- Carries motor, shaft bearing and one cylinder at the front of a vacuum pump. 20,000 a year.
- In mm: stations run along the shaft from the motor's middle, heights from the shaft.
- Stator: 91.96 diameter, shoulder at 19.5; four M5 tie bolts at radius 54, 30° above and below horizontal. Live end turns: 84 diameter, to 36. Rotor gap: 0.3.
- Bearing: 32 diameter, at 35 to 45; 177 × 95.4 / 78.4 = 215 N.
- Cylinder at 57: frame at height 56, M5 screws 65 across, 50 along; sleeve 52.85 diameter, down to height 52.55.
- Piston underside: down to height 49 at station 49.5.
- Fan: 84 diameter, at 72 to 78. Guard: 91.2 spigot at 87; two 2.9 screws at 83, seen from the front 30° above horizontal on the left and 30° below it on the right. Eccentric's set screw: at 68, tightened from below with a 2.5 key. Rod and fan enter from the front.
- Feet: M4, 60 apart, at 45, height −50.
- Room air cools the windings; no 3 mm pin may reach them from the sides or below.

The rotor runs 0.3 mm from the stator, so the 92 mm stator register and the 32 mm bearing seat are both bored from the motor end, in one clamping. At 20,000 a year a die pays for itself, and it forms bosses, slots and air holes in A380 at once.

A 3 mm web at station 45 stops the bearing. Twelve 11 mm holes in it pass the fan's air to the end turns. The air leaves through slots 2.7 mm wide, which stop a 3 mm pin.

Under the cylinder the barrel is cast flat, 47.5 mm above the shaft. That leaves the piston 1.5 mm; the full round would leave about 0.1 mm.

Four ribs below the deck are bored to 53 mm and centre the sleeve, with open space between them for cooling air. The tower is open at the fan end, so the finished rod slides in.

The model, in CadQuery:

```python
"""Front crankcase."""

import math
import cadquery as cq

AXIS_Z = 60  # shaft above the bench
CYLINDER = 57  # station of each cylinder
DECK = 56  # top of the crankcase
BLOCK_W = 77
BLOCK_D = 65
SCREW_X, SCREW_Y = 32.5, 25
SCREWS = [(i * SCREW_X, j * SCREW_Y) for i, j in ((-1, -1), (1, -1), (1, 1), (-1, 1))]
M5_CLEAR = 5.5
TAP_DRILL, TAP_RUN = {3: 2.5, 4: 3.3, 5: 4.2}, 2.5
STOCK = 0.5
WALL = 3
DRAFT = 1.5
SLEEVE_SPIGOT = 53
MAIN_BEARING = (12, 32, 10)
ECCENTRIC = CYLINDER - 6.5
SET_SCREW = 17.5
STATOR_D = 92
SHOULDER = 19.5
BARREL_R, BARREL_DRAFT, BARREL_IN, MOUTH_R = 49, 1, 44.8, 45.8
RIM, WEB, CASE_END = SHOULDER - 3, 45, CYLINDER + 30  # stations of motor rim, bearing web and fan end
HUB_D, HUB_L, WEB_HOLE, WEB_WINDOW, WEB_WINDOW_R = 40, 12, 25, 11, 32
POST_W, POST_THREAD, POST_FOOT = 10, 12, 39
GUIDE_W, GUIDE_DEPTH = 4, 4.5  # ribs that centre the sleeve
BARREL_FLAT = 47.5  # height of the barrel under the cylinder, where the piston comes down
TIE_R, TIE_ANGLES, TIE_BOSS = 54, (30, 150, 210, 330), 11
FOOT_X, FOOT_H, FOOT_BOSS, FOOT_THREAD = 30, 10, 10, 11.5
SOLE = FOOT_H - AXIS_Z
VENT, VENTS, VENT_L, VENT_W, VENT_PITCH = 32.5, 4, 30, 2.7, 5  # too narrow for a test pin of 3
GUARD_SCREW = CASE_END - 4
GUARD_ANGLES = (150, 330)
GUARD_CLEAR = 3.2


def polar(r, angle, z=0):
    return cq.Vector(r * math.cos(math.radians(angle)), r * math.sin(math.radians(angle)), z)


def peg(at, along, d, length, draft=0):
    """A round boss or hole that narrows by its draft."""
    at, along = cq.Vector(at), cq.Vector(along)
    if draft:
        tip = d / 2 - length * math.tan(math.radians(draft))
        return cq.Workplane(obj=cq.Solid.makeCone(d / 2, tip, length, at, along))
    return cq.Workplane(obj=cq.Solid.makeCylinder(d / 2, length, at, along))


def tapped(at, along, d, depth):
    """A blind metric thread, with its drilled run-out."""
    return peg(at, along, d, depth).union(peg(at, along, TAP_DRILL[d], depth + TAP_RUN))


def outline(points):
    """A sketch through the corners (x, y) or (x, y, radius)."""
    corners = [p[:2] for p in points]
    sketch = cq.Sketch().polygon([*corners, corners[0]])
    for x, y, radius in (p for p in points if len(p) == 3):
        sketch = sketch.reset().vertices(cq.selectors.NearestToPointSelector((x, y, 0))).fillet(radius)
    return sketch.reset()


def turned(*points):
    """Revolves the section (r, z) about Z."""
    return cq.Workplane("XZ").placeSketch(outline(points)).revolve(360, (0, 0, 0), (0, 1, 0))


def barrel_rooms():
    """The rooms on the two sides of the bearing web."""
    motor = turned((0, RIM), (BARREL_IN, RIM), (BARREL_IN - 0.35, VENT), (BARREL_IN - 0.8, WEB, 0.8),
                   (HUB_D / 2, WEB, 1.5), (HUB_D / 2 - 0.5, WEB - HUB_L), (0, WEB - HUB_L))
    fan = turned((0, WEB + WALL), (MOUTH_R - 1, WEB + WALL, 1), (MOUTH_R, CASE_END), (0, CASE_END))
    return motor, fan


def barrel_radius(station):
    return BARREL_R - abs(station - WEB) * math.tan(math.radians(BARREL_DRAFT))


def barrel_outside():
    return [(0, RIM), *[(barrel_radius(z), z) for z in (RIM, WEB, CASE_END)], (0, CASE_END)]


def tower_room():
    """The room under the cylinder, between the screw posts; it is open to the fan end, where the rod slides in."""
    roof = turned(*barrel_outside()).intersect(
        cq.Workplane("XY")
        .box(120, 60 + BARREL_FLAT, WEB + WALL + 1.5, centered=(True, False, False))
        .translate((0, -60, 0))
    )
    plan = (
        cq.Sketch()
        .rect(BLOCK_W - 2 * WALL - 1, 2 * SCREW_Y - POST_W)
        .push([(0, 5)])
        .rect(2 * SCREW_X - POST_W, BLOCK_D - 2 * WALL + 10)
        .reset()
        .clean()
        .vertices()
        .fillet(3)
        .reset()
    )
    top = (0, DECK + STOCK, CYLINDER)
    room = cq.Workplane("XZ", origin=top).placeSketch(plan).extrude(DECK / 2 + 3, taper=DRAFT).cut(roof)
    for x, y in SCREWS:  # a rib from each post to the sleeve
        angle = math.degrees(math.atan2(y, x))
        room = room.cut(
            cq.Workplane("XZ", origin=top)
            .pushPoints([polar(SLEEVE_SPIGOT / 2 + 5, angle).toTuple()])
            .slot2D(12, GUIDE_W, angle)
            .extrude(DECK / 2 + 3, taper=-DRAFT)
        )
    return room


def crankcase_casting():
    """Z is the shaft and Y is up."""
    back, half = CYLINDER - BLOCK_D / 2, BLOCK_W / 2
    tower = [(half - 0.5, back), (half, WEB), (half - 0.8, CASE_END)]
    case = (
        cq.Workplane("XZ")
        .polyline(tower + [(-x, z) for x, z in tower[::-1]])
        .close()
        .extrude(-(DECK + STOCK))
    )
    for x, y in SCREWS:  # each post is cored from above and at its foot
        case = case.cut(peg((x, DECK + STOCK, CYLINDER + y), (0, -1, 0), 3.9, 11, 3))
        case = case.cut(peg((x, POST_FOOT, CASE_END if y > 0 else back), (0, 0, -y), 6.5, POST_W - 2 * (y > 0), 4))
    case = case.union(turned(*barrel_outside()))
    for angle in TIE_ANGLES:
        case = case.union(
            cq.Workplane(cq.Plane(polar(TIE_R - 4, angle, WEB), polar(1, angle), (0, 0, -1)))
            .slot2D(8 + TIE_BOSS, TIE_BOSS)
            .extrude(WEB - RIM, taper=BARREL_DRAFT)
        )
        case = case.cut(peg(polar(TIE_R, angle, RIM), (0, 0, 1), 3.9, 11, 3))
        case = case.cut(peg(polar(TIE_R, angle, WEB), (0, 0, -1), 5, 10, 3))
    for x in (-FOOT_X, FOOT_X):
        case = case.union(peg((x, SOLE - STOCK, WEB), (0, 1, 0), FOOT_BOSS, 20))
    for room in barrel_rooms():
        case = case.cut(room)
    case = case.cut(tower_room())
    seat = (MAIN_BEARING[1] - STOCK) / 2
    case = case.cut(turned((0, WEB - HUB_L), (seat, WEB - HUB_L), (seat - 0.5, WEB - STOCK, 0.8), (0, WEB - STOCK)))
    case = case.cut(peg((0, 0, WEB + WALL), (0, 0, -1), WEB_HOLE, WALL + STOCK, 3))
    for angle in range(0, 360, 30):  # air holes
        case = case.cut(peg(polar(WEB_WINDOW_R, angle, WEB + WALL), (0, 0, -1), WEB_WINDOW, WALL, 6))
    for angle in (0, 180, 270):
        case = case.cut(
            cq.Workplane(cq.Plane(polar(BARREL_R, angle, VENT), polar(1, angle + 90), polar(-1, angle)))
            .rarray(1, VENT_PITCH, 1, VENTS)
            .slot2D(VENT_L, VENT_W)
            .extrude(11, taper=3)
        )
    return case.cut(peg((0, -BARREL_R, ECCENTRIC + SET_SCREW), (0, 1, 0), 6, 6, 4))  # for the set screw's key


case = crankcase_casting().intersect(
    cq.Workplane("XY").box(120, DECK - SOLE, 100, centered=(True, False, False)).translate((0, SOLE, 0))
)
case = case.cut(peg((0, 0, RIM), (0, 0, 1), STATOR_D, SHOULDER - RIM))
case = case.cut(peg((0, 0, RIM), (0, 0, 1), MAIN_BEARING[1], WEB - RIM))  # H7 seat of the 6201
for station, d in ((RIM, STATOR_D), (WEB - HUB_L, MAIN_BEARING[1])):
    case = case.cut(peg((0, 0, station), (0, 0, 1), d + 1, 2, 30))  # lead-ins
case = case.cut(peg((0, DECK, CYLINDER), (0, -1, 0), SLEEVE_SPIGOT, GUIDE_DEPTH))
for x, y in SCREWS:
    case = case.cut(tapped((x, DECK, CYLINDER + y), (0, -1, 0), 5, POST_THREAD))
for x in (-FOOT_X, FOOT_X):
    case = case.cut(tapped((x, SOLE, WEB), (0, 1, 0), 4, FOOT_THREAD))
for angle in TIE_ANGLES:
    case = case.cut(peg(polar(TIE_R, angle, RIM), (0, 0, 1), M5_CLEAR, WEB - RIM))
for angle in GUARD_ANGLES:
    case = case.cut(peg(polar(BARREL_R, angle, GUARD_SCREW), polar(-1, angle), GUARD_CLEAR, 5))

result = case
```
